Needed: the rear closure of a refrigerant jacket round a freezing barrel, 300 a year.

- The barrel passes through, 88.9 mm outside diameter.
- The jacket's shell is 100 mm inside and 104 mm outside. Its rear end is the datum.
- A pipe crosses behind it, starting 9 mm from the datum.
- Pressure is 25 bar from the front, at temperatures down to -20 °C.
- The joints to barrel and shell must be gas-tight for good. Both neighbours are stainless steel 304.

A flat ring is enough. The pressure acts on the annulus between 88.9 and 100 mm and pushes with 2.5 x 1647 = 4.1 kN, spread over two welds of about 280 and 320 mm.

I make it 4 mm thick. Across a gap of only 5.55 mm the bending stress is about 4 MPa, so pressure doesn't set the thickness; the extra metal is there for the two welds. It leaves 5 mm to the pipe behind.

The bore is 89.2 mm, which slips over the barrel with 0.15 mm all round. The outside is 104 mm, flush with the shell, so the ring covers the shell's whole end face. Laser-cut 304 sheet gives both diameters in one set-up.

The part in CadQuery (millimetres):

```python
"""Jacket ring."""

import cadquery as cq

BARREL_D = 88.9
JACKET_D = 104
RING_T = 4

result = (
    cq.Workplane("XY")
    .circle(JACKET_D / 2)
    .circle((BARREL_D + 0.3) / 2)
    .extrude(RING_T)
)
```
